A dark band wraps the waist of a white toy robot. This piece is its front left end, on the torso's front shell. Coordinates: x from the robot's middle, y forward of the shells' seam, z above the floor, in mm.
- The shell is doubly curved. At z 92.4 its skin passes through about x 23.5, y 18.4 and reaches x 31 at the seam.
- At the seam the band goes on over the rear shell, from z 87.2 to 93.8, 1.6 proud of the skin. The two ends should look like one piece.
- A fore-aft hole of 2.1 is at x 23.5, z 92.4.
- A raised chest panel begins inboard of x 18.
- Hands grip the robot here; no edge may lift.
- The rear shell must come off for repair without disturbing this piece.
- 100,000 a year.

Since the rear shell has to come off, the band is split at the seam. This piece stops 0.08 mm in front of it and belongs to the front shell alone. Its upper and lower edges meet the rear band's at the seam, and its outside lies 1.6 mm above the skin, so the line runs on.

It is moulded in gloss black ABS. The back copies the shell's skin with 0.08 mm left for cement. That leaves about 1.5 mm of even thickness, which keeps sink marks off the gloss. A full round peg would be thicker than the wall and could leave a mark, so two flats, above and below, bring it down to 0.9 mm thick; in its hole it then has 0.1 mm of play up and down, instead of 0.05. The inboard end is rounded off at about x 20, short of the chest panel.

Cement over the whole back resists a gripping hand. A single 2 mm peg, reaching 2.9 mm below the skin, sets the place while the cement dries, and the skin's double curve helps to set the angle. The peg runs fore and aft, in line with the shell's hole, and the side faces have half a degree of draft.

A flat root at y 20.0 would break out through the sloping gloss face: its lower outboard edge would stand about 0.2 mm proud. So the root is trimmed parallel to the skin, 0.8 mm above it, and ends inside the band.

CAD program (build123d, mm):

```python
"""Flank accent left. Here y runs rearward from the seam, so this piece lies at negative y."""

import math
from bisect import bisect
from functools import cache
from itertools import accumulate
from build123d import *

FRONT, REAR = -1, 1  # the shells part on y = 0 and are drawn off along y
VIA = "via"  # marks a point that a curve passes through; the other points of an outline are corners
RIB_DRAFT = 0.5
BED = 0.08  # cement gap under a trim
PEG_D = 2.0
TORSO_ROWS = {
    FRONT: ((76, 23, 20.5, 2.05), (86, 28.3, 24, 2.15), (94, 31.7, 26.8, 2.35), (103, 35.2, 29.4, 2.6), (114, 39.3, 31.2, 2.85), (124, 45, 32, 3),
            (136, 46, 31.5, 3), (147, 45, 27.5, 3), (155, 41, 20.5, 3), (163, 34.5, 10, 3)),
    REAR: ((76, 23, 18.5, 2.05), (86, 28.3, 19.5, 2.15), (94, 31.7, 20.5, 2.35), (103, 35.2, 22, 2.6), (114, 39.3, 25, 2.85), (124, 45, 27.5, 3),
           (136, 46, 29, 3), (147, 45, 28, 3), (155, 41, 22.5, 3), (163, 34.5, 10, 3)),
}
FLANK_ACCENT = ((23.3, 96), (40, 91.5), (36, 84.8), (22.3, 89.5), (20, 92.6, VIA))
FLANK_PEG = (23.5, 92.4)
ACCENT_H = 1.6
PEG_ROOT, PEG_FLATS = 0.8, 0.9  # the peg's root ends so far above the skin; its thickness across the flats


def widened(path, by):
    """The outline moved outward by so much."""
    turn = math.copysign(1, sum(a[0] * b[1] - b[0] * a[1] for a, b in zip(path, (*path[1:], path[0]))))
    out = []
    for a, p, b in zip((path[-1], *path), path, (*path[1:], path[0])):
        m, n = (Vector(q[1] - o[1], o[0] - q[0]).normalized() * turn for o, q in ((a, p), (p, b)))
        shift = (m + n) * (by / max(1 + m.dot(n), 0.4))
        out.append((p[0] + shift.X, p[1] + shift.Y, *p[2:]))
    return tuple(out)


def runs(path):
    """The stretches of an outline, from corner to corner."""
    first = next(k for k, p in enumerate(path) if len(p) == 2)
    ring, out = (*path[first:], *path[:first + 1]), [[path[first]]]
    for p in ring[1:]:
        out[-1].append(p[:2])
        if len(p) == 2:
            out.append([p])
    return out[:-1]


def wire(path, y=0.0):
    """The outline (x, z) at that y: lines, arcs through one point, splines through several."""
    stretches = [[Vector(u, y, v) for u, v in run] for run in runs(path)]
    return Wire([Edge.make_line(*s) if len(s) == 2 else Edge.make_three_point_arc(*s) if len(s) == 3 else Edge.make_spline(s) for s in stretches])


def prism(path, y0, y1, draft=0.0):
    """The outline drawn from y0 to y1; with draft it narrows on the way."""
    if not draft:
        return Solid.extrude(Face(wire(path, y0)), (0, y1 - y0, 0))
    return Solid.make_loft([wire(path, y0), wire(widened(path, -abs(y1 - y0) * math.tan(math.radians(draft))), y1)], ruled=True)


def rod(start, way, d, length, draft=0.0):
    """A pin of diameter d at its start; with draft it narrows on the way."""
    place = Plane(start, z_dir=way)
    end = d / 2 - length * math.tan(math.radians(draft))
    return Solid.make_cone(d / 2, end, length, place) if draft else Solid.make_cylinder(d / 2, length, place)


def post(x, z, d, y0, y1, draft=0.0):
    return rod((x, y0, z), (0, y1 - y0, 0), d, abs(y1 - y0), draft)


def common(a, b):
    """What two bodies share."""
    found = a.intersect(b)
    solids = [s for f in (found if isinstance(found, list) else [found]) for s in f.solids()]
    return solids[0] if len(solids) == 1 else Compound(solids)


@cache
def eased(rows, count=22):
    """Rows (z, half width, depth, fullness, middle) at even steps, on curves that never overshoot the given ones."""
    rows = [(*r, 0)[:5] for r in rows]
    steps = [math.hypot(b[0] - a[0], max(abs(b[1] - a[1]), abs(b[2] - a[2]))) for a, b in zip(rows, rows[1:])]
    rates = [[(v - u) / h for u, v in zip(a, b)] for a, b, h in zip(rows, rows[1:], steps)]
    slopes = [rates[0], *([2 * p * q / (p + q) if p * q > 0 else 0 for p, q in zip(a, b)] for a, b in zip(rates, rates[1:])), rates[-1]]
    out = []
    for i in range(count):
        s, k = i * sum(steps) / (count - 1), 0
        while k < len(steps) - 1 and s > steps[k]:
            s, k = s - steps[k], k + 1
        t, h = s / steps[k], steps[k]
        out.append(tuple((1 + 2 * t) * (1 - t) ** 2 * a + t * (1 - t) ** 2 * h * p + t * t * (3 - 2 * t) * b + t * t * (t - 1) * h * q
                         for a, b, p, q in zip(rows[k], rows[k + 1], slopes[k], slopes[k + 1])))
    return out


LEAN = math.tan(math.radians(2.5))  # draft of the sculpted faces at the seam
SECTION_POINTS = 16


def section(z, half, depth, full, middle):
    """Evenly spaced points (x, depth, z) across one row, from seam to seam."""
    turns = [k * math.pi / 240 for k in range(241)]
    rise = [depth * math.sin(t) ** (2 / full) if 0 < k < 240 else 0 for k, t in enumerate(turns)]
    fine = [((half - LEAN * r) * math.copysign(abs(math.cos(t)) ** (2 / full), math.cos(t)), r) for t, r in zip(turns, rise)]
    run = [0, *accumulate(math.dist(a, b) for a, b in zip(fine, fine[1:]))]
    out = []
    for k in range(SECTION_POINTS + 1):
        s = run[-1] * k / SECTION_POINTS
        i = min(bisect(run, s) - 1, 239)
        f = (s - run[i]) / (run[i + 1] - run[i])
        out.append(Vector(middle + fine[i][0] + f * (fine[i + 1][0] - fine[i][0]), fine[i][1] + f * (fine[i + 1][1] - fine[i][1]), z))
    return out


@cache
def net(rows):
    return [section(*r) for r in eased(rows)]


@cache
def lofted(rows, side, grow):
    """The smooth half body through the rows on that side of y = 0, grown by so much all over. It runs a little past the seam."""
    grid, wires = [points for points, r in zip(net(rows), eased(rows)) if min(r[1:3]) > -1.7 * grow], []
    for j, row in enumerate(grid):
        below, above, points = grid[max(j - 1, 0)], grid[min(j + 1, len(grid) - 1)], []
        for i, p in enumerate(row):
            along = row[i + 1] - row[i - 1] if 0 < i < SECTION_POINTS else Vector(-LEAN, 1 if i == 0 else -1, 0)
            points.append(p + along.cross(above[i] - below[i]).normalized() * grow)
        if j in (0, len(grid) - 1):
            level = sum(p.Z for p in points) / len(points)
            points = [Vector(p.X, p.Y, level) for p in points]
        past = (points[1] - points[0]).length / 2 + abs(grow) / 4
        ends = [p + Vector(way * LEAN * past, -past, 0) for p, way in ((points[0], 1), (points[-1], -1))]
        points = [Vector(p.X, side * p.Y, p.Z) for p in (ends[0], *points, ends[1])]
        curve = Edge.make_spline(points, parameters=[-0.5, *range(SECTION_POINTS + 1), SECTION_POINTS + 0.5])
        wires.append(Wire([curve, Edge.make_line(points[-1], points[0])]))
    return Solid.make_loft(wires)


def depth_at(rows, x, z, grow=0.0):
    """Roughly how far the half body stands from the seam at that place; the lean of its faces is left out."""
    table = eased(rows)
    k = min(max(bisect([r[0] for r in table], z), 1), len(table) - 1)
    f = min(max((z - table[k - 1][0]) / (table[k][0] - table[k - 1][0]), 0), 1)
    _, half, depth, full, middle = (a + f * (b - a) for a, b in zip(table[k - 1], table[k]))
    return (depth + grow) * max(1 - (abs(x - middle) / (half + grow)) ** full, 0) ** (1 / full)


def pegs(rows, side, places, level):
    """Pegs on the back of a trim that lies at that level of a skin."""
    return [post(x, z, PEG_D, side * (depth_at(rows, x, z, level) + 1), side * (depth_at(rows, x, z, level) - 3.5)) for x, z in places]


def flank_accent(side, path):
    with BuildPart() as trim:
        add(common(lofted(TORSO_ROWS[side], side, ACCENT_H), prism(path, side * BED, side * 45, RIB_DRAFT)))
        add(lofted(TORSO_ROWS[side], side, BED), mode=Mode.SUBTRACT)
        if side == FRONT:
            # the peg is thinned by two flats against sink marks, and its root follows the skin, so that it stays inside the trim
            (x, z), half = FLANK_PEG, PEG_FLATS / 2
            flats = prism(((x - PEG_D, z - half), (x + PEG_D, z - half), (x + PEG_D, z + half), (x - PEG_D, z + half)), 0, side * 45)
            within = common(lofted(TORSO_ROWS[side], side, PEG_ROOT), flats)
            add([common(peg, within) for peg in pegs(TORSO_ROWS[side], side, [FLANK_PEG], 0)])
    return trim.part


@cache
def make_flank_accent_left():
    return flank_accent(FRONT, FLANK_ACCENT)


result = make_flank_accent_left()
```
